This piece closes the belt housing of an electric actuator and fixes the whole unit to a machine wall. 500 are needed a year.

Datum: centre of the wall face, y up, z away from the wall.
- Wall: flat, with six M6 threads at x ±46.5 and y −70, 0, 70. Nothing may stand out toward it.
- Belt housing: end face 82 × 162 mm, centred, with six M5 threads at x ±35 and y −73, 0, 73.
- Two Ø4 dowels stand 4 mm out of the housing at (−35, −12) and (35, −20).
- Load: 4.5 kN push or pull along z, acting at y −46.5.
- The M6 screws go in from the housing side, beside the housing.
- Indoor workshop, dry.

The wall screws lie outside the housing and the housing screws inside its outline, so a flat plate wider than the housing does the job. I mill it from 6061, 106 × 163 × 10 mm, and anodise it black.

The pull is off centre. The lowest wall screws take 4,500 / 6 + 4,500 × 46.5 / (4 × 70) = 1,497 N each. The lever to the housing screws is 11.5 mm. Of a strip 20 mm wide, the screw's counterbore leaves 10 mm at the full 10 mm thickness. That bends to about 103 MPa, which 6061-T6 carries.

The M5 heads must not touch the wall, so they sit in counterbores 5.5 mm deep, with 4.5 mm of plate left under them. The wall holes are Ø7, with 3 mm of metal left to the plate's edge.

The dowel holes are Ø4.1 and blind, 5.5 mm deep. The dowels stand at unlike heights, so the plate goes on only one way.

CAD program (CadQuery, mm):

```python
"""Rear plate."""

import math
import cadquery as cq

BREAK = 0.3
DRILL_POINT = 140
CLEAR = {4: 4.5, 5: 5.5, 6: 6.6, 8: 9}
COUNTERBORE = {4: (8, 4.4), 5: (10, 5.5), 6: (11, 7), 8: (15, 8.6)}
DOWEL_SLIP = 4.1
DOWEL_SLIP_DEPTH = 5.5
REAR_W, REAR_H, REAR_T, REAR_R = 106, 163, 10, 6
MOUNT_D = 7
MOUNT_HOLES = [(x, y) for x in (-46.5, 46.5) for y in (-70, 0, 70)]
PORT_X, PORT_Y = 35, 73
BOX_PORTS = [(x, y) for x in (-PORT_X, PORT_X) for y in (-PORT_Y, 0, PORT_Y)]
REAR_DOWELS = [(-PORT_X, -12), (PORT_X, -20)]


def point_length(d):
    return d / 2 / math.tan(math.radians(DRILL_POINT / 2))


def dowel_cutter(z):
    """Slip dowel hole down from the face at z, with a broken mouth and a drill point."""
    r = DOWEL_SLIP / 2
    bottom = z - DOWEL_SLIP_DEPTH
    return (
        cq.Workplane("XZ")
        .polyline([
            (0, z),
            (r + BREAK, z),
            (r, z - BREAK),
            (r, bottom),
            (0, bottom - point_length(DOWEL_SLIP)),
        ])
        .close()
        .revolve(360, (0, 0, 0), (0, 1, 0))
    )


plate = (
    cq.Workplane("XY")
    .box(REAR_W, REAR_H, REAR_T, centered=(True, True, False))
    .edges("|Z").fillet(REAR_R)
    .faces(">Z").edges().chamfer(BREAK)
)

# Ports and mounting holes, from the underside
plate = (
    plate
    .faces("<Z").workplane(origin=(0, 0, 0))
    .pushPoints(BOX_PORTS).cboreHole(CLEAR[5], *COUNTERBORE[5])
    .faces("<Z").workplane(origin=(0, 0, 0))
    .pushPoints(MOUNT_HOLES).hole(MOUNT_D)
)

# The underside's outer rim and hole mouths
plate = plate.faces("<Z").edges().chamfer(BREAK)

for x, y in REAR_DOWELS:
    plate = plate.cut(dowel_cutter(REAR_T).translate((x, y, 0)))

result = plate
```
